One core keeps plunger, counter and nozzle in line inside a hand-held pipette of 110 g at most. Heights are from the body's open lower end.
- Room: R10.9 mm in front and 19.2 mm behind the axis, closing 0.5° a side upward. Above 33 mm, 9.2 mm in front; above 71 mm, 8.9 mm behind.
- −10.5 mm: nozzle flange Ø18.6, spigot Ø13.1, clamped by an M20 × 1 hand nut.
- 11.5 mm: shoulder stopping a sprung Ø12.5 collar. A Ø10.4 piston holder passes it, up to 29.5 mm.
- 31 to 40.5 mm: volume screw, M9 × 0.75.
- From 40.5 mm: three wheels, Ø15.2 × 6.4, fitted from the front; pinion axle Ø1.5, 9.9 mm behind.
- 63 to 80 mm: Ø12 bore, squeezing a 1.5 mm friction ring 20%.
- 88 mm: top face, drawn up by an M14 × 1 left-hand bush.
- Ejector rod Ø2.5, 15.8 mm behind.
- 40 N down, 30 N up.
- 10,000 yearly.

Screw, wheels, springs and nozzle must share an axis, so one piece holds them all. It fills roughly 9 cm³: about 14 g in glass-filled PBT, against nearly 80 g in brass, most of the 110 g.

At 10,000 a year it is moulded. Two jaws form the outside and the open cage, and stepped pins form the bores. One later set-up reams the Ø12 bore and taps the M9 and M14 threads in line. The reaming matters: 0.5° of draft over 17 mm would widen the bore by 0.15 mm a side, half the ring's 0.3 mm of squeeze.

The cage is 19.5 mm high, so three wheels float 0.3 mm. Two posts beside them leave front and back open for wheels and pinions. The posts are the smallest section, about 27 mm² together, and 40 N pulls them with 1.5 MPa.

Moulded holes in plates at 8 and 38.5 mm guide the ejector rod. Four small pads on the lower plate, 0.04 mm oversize, crush against the body and stop rattle.

CAD program (FreeCAD, mm):

```python
"""Carrier."""

import FreeCAD as App
import Part
from FreeCAD import Vector
from math import cos, radians, sin, sqrt, tan

DRAFT = 0.6
GRIP_R, FLANK, BACK, BACK_CROWN, BACK_R, WALL = 12.3, 20, 20.6, 0.5, 4, 1.4
CEILING = 88
CARRIER_END, CARRIER_R, CARRIER_SIDE, CARRIER_WALL, NUT_THREAD = -10.5, 8.7, 10.1, 1.7, 20
BUSH_THREAD = 14
BUSH_PITCH = 1
BUSH_L = 6
REGISTER_D = 13.2
COLLAR_BORE = 12.7
GUIDE_BORE = 11
HEAD_BORE = 12
FIRST_STOP = 11.5
SCREW_D, THREAD_FROM, CAGE_FLOOR, CAGE_ROOF, PLATE_T = 9, 31, 40.5, 60, 2
LUG_Z, PAD_Y, PAD_W, PAD_CRUSH = 8, 7, 1.5, 0.04
HEAD_FLOOR, BUSH_END, BUSH_TAPPED = CAGE_ROOF + PLATE_T, CEILING - BUSH_L, CEILING - BUSH_L + 0.3
REAM_STOCK, REAM_END, REAM_TOP = 0.2, HEAD_FLOOR + 1, BUSH_END - 2  # the head's bore is reamed, so that the friction ring is squeezed 20% at every setting
MODULE = 0.7
WHEEL_TEETH = 20
PINION_TEETH = 8
DRUM_D = 15.2
GEAR_H = 1.2
TOOTH_GAP = 0.15
AXLE_X, AXLE_D, AXLE_Z = MODULE * (WHEEL_TEETH + PINION_TEETH) / 2 + 0.1, 1.5, CAGE_FLOOR - 2.5
AXLE_HOLE = AXLE_D + 0.08
BOSS_W = 4
PINION_Z = GEAR_H - TOOTH_GAP
EJECT_X = 15.8
EJECT_D = 2.5
SLOPE = tan(radians(DRAFT))


def flank_at(x, inset=0):
    return (GRIP_R - inset - x * sin(radians(FLANK))) / cos(radians(FLANK))


def polygon(points):
    return Part.Face(Part.makePolygon(points + [points[0]]))


def turned(*points):
    """A solid of revolution about z from (radius, height) corners."""
    section = polygon([Vector(r, 0, z) for r, z in points])
    return section.revolve(Vector(0, 0, 0), Vector(0, 0, 1), 360)


def grip_outline(inset):
    """Round in front, with flat flanks that close toward a crowned back."""
    r, corner, back_r = GRIP_R - inset, BACK - inset - BACK_CROWN, BACK_R - inset
    crown_r = (flank_at(corner, inset) ** 2 + BACK_CROWN ** 2) / (2 * BACK_CROWN)
    crown = Vector(BACK - inset - crown_r, 0, 0)
    outward = Vector(sin(radians(FLANK)), cos(radians(FLANK)), 0)
    along = Vector(cos(radians(FLANK)), -sin(radians(FLANK)), 0)

    # The back corners' rounds touch both the flank and the crown
    rise = r - back_r - crown.x * sin(radians(FLANK))
    centre = crown + outward * rise + along * sqrt((crown_r - back_r) ** 2 - rise ** 2)
    radial = (centre - crown).normalize()
    middle = (outward + radial).normalize()

    left = [outward * r, centre + outward * back_r, centre + middle * back_r, centre + radial * back_r]
    right = [Vector(p.x, -p.y, 0) for p in left]
    edges = [
        Part.Arc(left[0], Vector(-r, 0, 0), right[0]),
        Part.LineSegment(right[0], right[1]),
        Part.Arc(right[1], right[2], right[3]),
        Part.Arc(right[3], Vector(BACK - inset, 0, 0), left[3]),
        Part.Arc(left[3], left[2], left[1]),
        Part.LineSegment(left[1], left[0]),
    ]
    return Part.Wire([e.toShape() for e in edges])


def plate(outline, z, front=-BACK, back=BACK):
    # A plate of the carrier, drafted both ways from the middle
    slab = Part.Face(outline.translated(Vector(0, 0, z))).extrude(Vector(0, 0, PLATE_T))
    profile = [(front, z - front * SLOPE), (0, z), (back, z + back * SLOPE),
               (back, z + PLATE_T - back * SLOPE), (0, z + PLATE_T), (front, z + PLATE_T + front * SLOPE)]
    draft = polygon([Vector(x, -GRIP_R, h) for x, h in profile]).extrude(Vector(0, 2 * GRIP_R, 0))
    return slab.common(draft)


def inside_body(z, gap=0.15):
    return grip_outline(WALL + z * tan(radians(0.5)) + gap)


def make_carrier():
    # Spigot for the nut, spring bores, the screw's thread, the counter's cage and the ejector's lugs
    mouth, core = GRIP_R - WALL - 0.2, (BUSH_THREAD - BUSH_PITCH) / 2
    lower, middle, upper, head = (d / 2 + CARRIER_WALL for d in (REGISTER_D, GUIDE_BORE, SCREW_D + 1, HEAD_BORE))

    # four crush pads wedge the lower plate in the body
    pad_h = PLATE_T - 0.6
    pad_bottom = inside_body(LUG_Z, -PAD_CRUSH).translated(Vector(0, 0, LUG_Z + 0.1))
    pad_top = inside_body(LUG_Z, -PAD_CRUSH + pad_h * tan(radians(7))).translated(Vector(0, 0, LUG_Z + 0.1 + pad_h))
    wedge = Part.makeLoft([pad_bottom, pad_top], True, True)
    pads = [wedge.common(Part.makeBox(2 * BACK, PAD_W, PLATE_T, Vector(-BACK, y - PAD_W / 2, LUG_Z)))
            for y in (PAD_Y, -PAD_Y)]

    spigot = turned((0, CARRIER_END), (NUT_THREAD / 2 - 0.6, CARRIER_END), (NUT_THREAD / 2, CARRIER_END + 0.6), (NUT_THREAD / 2, -0.3), (mouth, 0.1),
                    (mouth, 1.5), (lower, 2.3), (lower, FIRST_STOP + 1.2), (middle, FIRST_STOP + 2.2), (middle, THREAD_FROM + 1), (upper, THREAD_FROM + 2),
                    (upper, CAGE_FLOOR - 1), (0, CAGE_FLOOR - 1))
    top = turned((0, CAGE_ROOF + 1), (head, CAGE_ROOF + 1), (head, BUSH_END - 3), (CARRIER_R - 0.1, BUSH_END - 2), (CARRIER_R - 0.1, CEILING), (0, CEILING))
    lugs = plate(inside_body(LUG_Z), LUG_Z - EJECT_X * SLOPE)
    floor = plate(inside_body(CAGE_FLOOR), CAGE_FLOOR - PLATE_T, front=-CARRIER_R)
    roof = plate(inside_body(CAGE_ROOF), CAGE_ROOF, front=-CARRIER_R, back=AXLE_X + 2.5)

    # a boss for the axle's blind hole
    boss_x, boss_l = SCREW_D / 2 + 1, AXLE_X - SCREW_D / 2 + 1
    ends = []
    for x, inset in ((boss_x, 0), (boss_x + boss_l, boss_l * SLOPE)):
        y, low, high = BOSS_W / 2 - inset, AXLE_Z - 1 + inset, AXLE_Z + 2 - inset
        ends.append(Part.makePolygon([Vector(x, -y, low), Vector(x, y, low), Vector(x, y, high), Vector(x, -y, high), Vector(x, -y, low)]))
    boss = Part.makeLoft(ends, True, True)

    # the step that the pinions stand on
    profile = [(-AXLE_X, -0.5), (BOSS_W / 2, -0.5), (BOSS_W / 2, PINION_Z), (-BOSS_W / 2, PINION_Z), (-BOSS_W / 2, 0), (-AXLE_X, -AXLE_X * SLOPE)]
    step = polygon([Vector(AXLE_X + x, -BOSS_W / 2, CAGE_FLOOR + z) for x, z in profile]).extrude(Vector(0, BOSS_W, 0))

    # the cage's two posts
    profile = [(0, DRUM_D / 2 + 0.25), (3.5, DRUM_D / 2 + 0.3), (3.5, 9.5), (0, CARRIER_SIDE - 0.05), (-3.5, 9.5), (-3.5, DRUM_D / 2 + 0.3)]
    post = polygon([Vector(x, y, CAGE_FLOOR - 1) for x, y in profile]).extrude(Vector(0, 0, CAGE_ROOF - CAGE_FLOOR + 2))
    posts = [post, post.mirror(Vector(0, 0, 0), Vector(0, 1, 0))]

    carrier = spigot.multiFuse([top, lugs] + pads + [floor, roof, boss, step] + posts).removeSplitter()

    bore = turned((0, CARRIER_END), (REGISTER_D / 2 + 0.4, CARRIER_END), (REGISTER_D / 2, CARRIER_END + 0.4), (COLLAR_BORE / 2, FIRST_STOP),
                  (GUIDE_BORE / 2, FIRST_STOP), (GUIDE_BORE / 2 - 0.2, THREAD_FROM),
                  (SCREW_D / 2, THREAD_FROM), (SCREW_D / 2, CAGE_FLOOR + 1), (SCREW_D / 2 + 0.15, CAGE_ROOF - 1), (SCREW_D / 2 + 0.18, HEAD_FLOOR),
                  (HEAD_BORE / 2 - REAM_STOCK - 0.1, HEAD_FLOOR), (HEAD_BORE / 2 - REAM_STOCK, REAM_END), (HEAD_BORE / 2, REAM_END), (HEAD_BORE / 2, REAM_TOP),
                  (core - 0.03, REAM_TOP + 0.8), (core, BUSH_TAPPED), (BUSH_THREAD / 2, BUSH_TAPPED), (BUSH_THREAD / 2, CEILING), (0, CEILING))
    carrier = carrier.cut(bore)
    # a flat that keeps the gate off the body
    carrier = carrier.cut(Part.makeBox(BACK, 2, 2 * CEILING, Vector(-BACK / 2, CARRIER_SIDE, -CEILING)))
    carrier = carrier.cut(Part.makeCylinder(AXLE_HOLE / 2, HEAD_FLOOR - AXLE_Z, Vector(AXLE_X, 0, AXLE_Z)))
    carrier = carrier.cut(Part.makeCylinder(EJECT_D / 2 + 0.1, CAGE_FLOOR + 1, Vector(EJECT_X, 0, 0)))
    return carrier.removeSplitter()


result = make_carrier()
Part.show(result)
```
